Needed: a microphone on a curved arm, as on a headset, for a toy robot's helmet. 100,000 a year.

Datum: the head's upright axis, y = 0 in the seam between the helmet's front and rear shells, -y forward, z = 0 at the arm's seat.

- The seat is in the seam on the right side, in a wall from x = -20 to -23.6. It is a square hole, 1.9 mm on a side, with two corners in the seam. From x = -21.4 outward it widens to a 3 mm round hole.
- The helmet is hollow inside x = -20 at the seat's height. Below it the wall curves inward, and its inner face is at x = -18.9 by z = -2.3.
- The microphone should stand in front of the mouth. The mouth lies at y = -24.5, the chin reaches -27.
- Launchers stand 38 mm to each side of the axis, and the head turns 30 degrees each way.
- It sticks out of the face, so it must yield to a knock and return. A child must not pull it out or twist it round.

An arm that sticks out of the face gets caught and stepped on. In TPU it folds and springs back, where a hard plastic rod this thin would break.

The arm is a 2.8 mm round rod. It leaves the helmet sideways, turns forward at x = -27 and follows a 16 mm radius round to the front. The easy curve keeps it clear of the launchers when the head turns. It ends in a rounded microphone, 4.2 mm thick and 6.5 mm long, at y = -32, about 3 mm clear of the chin.

In the seat, a square key stops the arm from swinging up or down. A 4.6 mm flange on the key's inner end is too big for the hole, so the closed shells hold it without glue.

The whole arm lies in one level plane, and the key has two corners in that plane. So a plain two-part injection mould opens along it with no slides.

The part in build123d (millimetres):

```python
"""Boom."""

import math
from build123d import *

X = Vector(1, 0, 0)
Z = Vector(0, 0, 1)
SIDE = Plane.YZ
BOOM_D, BOOM_KEY = 2.8, 1.3


def contour(outline):
    """A closed wire through corners (u, v) or (u, v, radius)."""
    corners, turns = [Vector(*p[:2]) for p in outline], []
    for k, p in enumerate(corners):
        r = outline[k][2] if len(outline[k]) > 2 else 0
        a, b = (corners[k - 1] - p).normalized(), (corners[(k + 1) % len(corners)] - p).normalized()
        half = math.radians(a.get_angle(b)) / 2
        turns.append((p + a * r / math.tan(half), p + (a + b).normalized() * (r / math.sin(half) - r), p + b * r / math.tan(half)) if r else (p,))
    edges = []
    for turn, following in zip(turns, turns[1:] + turns[:1]):
        edges += [Edge.make_three_point_arc(*turn)] if len(turn) > 1 else []
        edges.append(Edge.make_line(turn[-1], following[0]))
    return Wire(edges)


def shrunk(outline, by, axis=False):
    """The outline moved inward; with axis, an edge on u = 0 stays."""
    corners = [Vector(*p[:2]) for p in outline]
    edges = list(zip(corners, corners[1:] + corners[:1]))
    hand = math.copysign(1, sum(a.cross(b).Z for a, b in edges))
    lines = [(Z.cross(b - a).normalized() * hand, 0 if axis and a.X == b.X == 0 else by) for a, b in edges]
    moved = []
    for k, p in enumerate(corners):
        (m, s), (n, t) = lines[k - 1], lines[k]
        turn = m.cross(n).Z
        u, v = (p.X + (s * n.Y - t * m.Y) / turn, p.Y + (t * m.X - s * n.X) / turn) if abs(turn) > 1e-6 else tuple(p + n * t)[:2]
        radius = outline[k][2] if len(outline[k]) > 2 else 0
        moved.append((round(u, 9), round(v, 9), radius and max(radius - by * math.copysign(1, turn * hand), 0.2)))
    return moved


def ring_of(count, radius, start=0.0, centre=(0, 0)):
    return [(centre[0] + radius * math.cos(a := math.radians(start + 360 * k / count)), centre[1] + radius * math.sin(a)) for k in range(count)]


def pad(plane, outline, start, end, draft=0.0):
    """The outline extruded from start to end above the plane, narrowing by the draft."""
    first = plane.offset(start) * contour(outline)
    if not draft:
        return Solid.extrude(Face(first), plane.z_dir * (end - start))
    return Solid.make_loft([first, plane.offset(end) * contour(shrunk(outline, abs(end - start) * math.tan(math.radians(draft))))], ruled=True)


def spun(plane, profile, inset=0.0, seam=37):
    """The profile (radius, height) revolved about the plane's normal."""
    section = Plane(plane.origin, x_dir=plane.x_dir, z_dir=-plane.y_dir) * Face(contour(shrunk(profile, inset, axis=True) if inset else profile))
    axis = Axis(plane.origin, plane.z_dir)
    return Solid.revolve(section.rotate(axis, seam), 360, axis)


def rod(at, way, length, d, end_d=None):
    plane = Plane(at, z_dir=way)
    plane = Plane(at, x_dir=plane.x_dir * 0.8 + plane.y_dir * 0.6, z_dir=way)
    return Solid.make_cylinder(d / 2, length, plane) if end_d in (None, d) else Solid.make_cone(d / 2, end_d / 2, length, plane)


with BuildPart() as boom:
    with BuildLine() as path:
        FilletPolyline((-21.5, 0), (-27, 0), (-27, -16), radius=3)
        RadiusArc((-27, -16), (-11, -32), -16)
        Line((-11, -32), (-3, -32))
    with BuildSketch(Plane(path.line @ 0, x_dir=Z, z_dir=path.line % 0)):
        Circle(BOOM_D / 2)
    sweep()
    add([pad(SIDE, ring_of(4, BOOM_KEY), -18.5, -22.5), rod((-17.7, 0, 0), -X, 1.2, 4.6)])  # key and flange in the helmet's seam
    add(spun(SIDE.shift_origin((0, -32, 0)), [(0, -4), (2.1, -4, 1.2), (2.1, 2.5, 1.9), (0, 2.5)]))  # microphone

result = boom.part
```
